Back half of a tiny key lock on a 0.8 mm steel lever. Depths are in mm behind the lever's outer face, the rest from the lock's axis.
- It is trapped between the lever and a cam at depth 5.0 to 6.2. Lever and housing are painted, and the plug must still turn.
- A slot in the lever, 1.2 x 4.6 upright, 5.6 to the right, is there to keep it from turning.
- The plug's journal, 4.5 across, passes through.
- A 0.6 thick tumbler, 6.4 across with two teeth 1.2 wide reaching 4.0, turns with the plug from -45° to +45° at depth 1.0 to 1.6. Pushed to 1.5 or deeper, it must be unable to turn.
- A coil spring, 6 across and 2.8 long at rest, presses on the tumbler, whose back is then at 0.9.
- Unlocked, the cam's finger points left, reaching 5.6, its top edge 2.3 up; it must stop there against 0.3 N m.
- Height free: 6.9. Yearly: 50,000.

Track, pocket, lug and stop all face along the axis, so a plain two-part die makes them in one shot. I choose die-cast zinc, painted black.

The block is 6.2 high and ends at depth 4.8, which leaves 0.2 of end play for the paint. A lug of 1.1 x 4.5 fills the lever's slot.

The teeth turn in a track 8.4 wide that ends at depth 1.8. Below it the slot narrows to 6.7 and goes on to 2.1. Teeth standing at 45° fit into that, but can't sweep round, so a tumbler pushed too far is caught.

The spring sits in a pocket with its floor at 3.7. That leaves 1.1 of metal round the journal, which carries the load from the stop: a small block at the back, beside the cam's finger. At about 4.3 from the axis, 0.3 N m puts 70 N on it. I estimate the floor at 0.86 of yield, so this needs a test. Walls have 1 to 2° of draft.

The part in FreeCAD (millimetres):

```python
"""Lock housing."""

import math

import FreeCAD as App
import Part
from FreeCAD import Vector

HEIGHT = 11.3
LEVER_T = 0.8
LUG_X, LUG_W, LUG_H = -22.4, 1.2, 4.6  # slot for the lock housing's lug
LOCK_X = -28
LOCK_HOLE = 6.6
JOURNAL_D = 4.5
TUMBLER_T = 0.6
TOOTH_R = 4
GATE = 0.2  # room before and behind the tumbler while the key is home
KEYWAY_FLOOR = LEVER_T + GATE
TRACK_Y = KEYWAY_FLOOR + TUMBLER_T + GATE
LEDGE_Y, SEAT_Y, CAM_Y, CAM_T = 2.1, 3.7, 5, 1.2
END_PLAY = 0.2  # between housing and cam; it leaves room for the paint of lever and housing
SPRING_D = 6
HOUSING_H, HOUSING_LEFT, BLOCK_L = 6.2, 6.8, 3.8
CAM_EDGES = (0.5, 2.3)
DRAFT = 1  # of mouldings and die castings


def rounded(width, height, radius, center):
    x, y = width / 2, height / 2
    dx, dy = x - radius, y - radius
    up = Vector(0, 0, 1)

    def line(x1, y1, x2, y2):
        return Part.makeLine(center + Vector(x1, y1, 0), center + Vector(x2, y2, 0))

    def corner(cx, cy, start):
        return Part.makeCircle(radius, center + Vector(cx, cy, 0), up, start, start + 90)

    return Part.Wire([
        line(x, -dy, x, dy),
        corner(dx, dy, 0),
        line(dx, y, -dx, y),
        corner(-dx, dy, 90),
        line(-x, dy, -x, -dy),
        corner(-dx, -dy, 180),
        line(-dx, -y, dx, -y),
        corner(dx, -dy, 270),
    ])


def drafted_block(width, height, radius, base, rise):
    """Rounded block that narrows from base; a negative rise goes down."""
    inset = abs(rise) * math.tan(math.radians(DRAFT))
    bottom = rounded(width, height, radius, base)
    top = rounded(width - 2 * inset, height - 2 * inset, radius - inset, base + Vector(0, 0, rise))
    return Part.makeLoft([bottom, top], True, True)


def channel(width, depth):
    """Drafted channel across the housing, from its face down to depth."""
    x = width / 2
    floor_x = x - (depth - LEVER_T) * math.tan(math.radians(2 * DRAFT))
    y = -HEIGHT / 2
    profile = Part.makePolygon([
        Vector(-x, y, -LEVER_T),
        Vector(x, y, -LEVER_T),
        Vector(floor_x, y, -depth),
        Vector(-floor_x, y, -depth),
        Vector(-x, y, -LEVER_T),
    ])
    return Part.Face(profile).extrude(Vector(0, HEIGHT, 0))


def drafted_hole(radius, z, depth):
    floor_r = radius - depth * math.tan(math.radians(2 * DRAFT))
    return Part.makeCone(radius, floor_r, depth, Vector(0, 0, z), Vector(0, 0, -1))


lug, back = LUG_X - LOCK_X, END_PLAY - CAM_Y
length = HOUSING_LEFT + lug + LUG_W / 2 + 0.2
housing = drafted_block(
    length, HOUSING_H, 0.4, Vector(length / 2 - HOUSING_LEFT, 0, back), -back - LEVER_T
)

for width, depth in ((2 * (TOOTH_R + GATE), TRACK_Y), (LOCK_HOLE + 0.1, LEDGE_Y)):  # the teeth's track, and the trap behind it
    housing = housing.cut(channel(width, depth))

# the spring's pocket
housing = housing.cut(channel(JOURNAL_D, SEAT_Y))
housing = housing.cut(drafted_hole(SPRING_D / 2 + 0.25, -LEVER_T, SEAT_Y - LEVER_T))
housing = housing.cut(drafted_hole(JOURNAL_D / 2 + 0.07, -SEAT_Y, -back - SEAT_Y))

housing = housing.fuse(
    drafted_block(LUG_W - 0.1, LUG_H - 0.1, 0.2, Vector(lug, 0, -LEVER_T), LEVER_T)
)

# stops the cam when unlocked
block_w = HOUSING_H / 2 - CAM_EDGES[1]
housing = housing.fuse(
    drafted_block(
        BLOCK_L,
        block_w,
        0.3,
        Vector(BLOCK_L / 2 - HOUSING_LEFT, CAM_EDGES[1] + block_w / 2, back),
        -(END_PLAY + CAM_T),
    )
)

result = housing.removeSplitter()
Part.show(result)
```
